- Tells a slotted light sensor when a date coder's print wheel has reached its parking angle, so that a brake can stop it there. The sensor must see light at that one angle only.
- Sits on top of the print shaft, which turns at 57 rpm. Datum: the shaft's axis, at the top face of the clutch hub round it, 24 mm in diameter.
- The shaft is 12 mm in diameter and ends 1.5 mm above that face. An M5 screw in its end, with a 15 mm washer, holds the vane down.
- The sensor's slot is 5 mm high, from 1.5 below the datum face to 3.5 above it. It reaches from radius 31 to radius 40.
- The parking angle is set at assembly and may be any angle.
- Dry, inside a closed housing; 600 a year.

One clear angle in a turn means a disc with one notch. It is laser-cut from 2 mm stainless 304 and tumbled, and needs no coating.

The thickness follows from the shaft, which ends 1.5 mm above the hub. A 2 mm disc stands 0.5 mm higher, so the washer clamps the disc and not the shaft. It also runs in the middle of the sensor's slot, with 1.5 mm free on each side.

The disc is 76 mm in diameter. Its edge goes 7 mm into the slot and stays 2 mm off the bottom. The notch is 9 mm deep, so it clears the slot's whole depth wherever the beam lies. It is 6 mm wide: at 57 rpm and a radius of 34.5 mm the edge moves at 206 mm/s, which gives a signal of 29 ms.

The 12.2 mm bore is plain, without a keyway. The fitter turns the disc to the parking angle and then tightens the screw.

The model, in FreeCAD:

```python
"""Park vane. Clamped on the print shaft by its end screw, with the notch set to stop the print wheel at its parking angle."""

import FreeCAD as App
import Part
from FreeCAD import Vector

AXLE_D = 12
VANE_D = 76
VANE_T = 2
VANE_NOTCH = (9, 6)
WHEEL_BORE = AXLE_D


def ring(outer, bore, length):
    piece = Part.makeCylinder(outer / 2, length)
    return piece.cut(Part.makeCylinder(bore / 2, length))


vane = ring(VANE_D, WHEEL_BORE + 0.2, VANE_T)
notch = Part.makeBox(
    2 * VANE_NOTCH[0], VANE_NOTCH[1], VANE_T,
    Vector(-VANE_D / 2 - VANE_NOTCH[0], -VANE_NOTCH[1] / 2, 0),
)
vane = vane.cut(notch)

result = vane
Part.show(result)
```
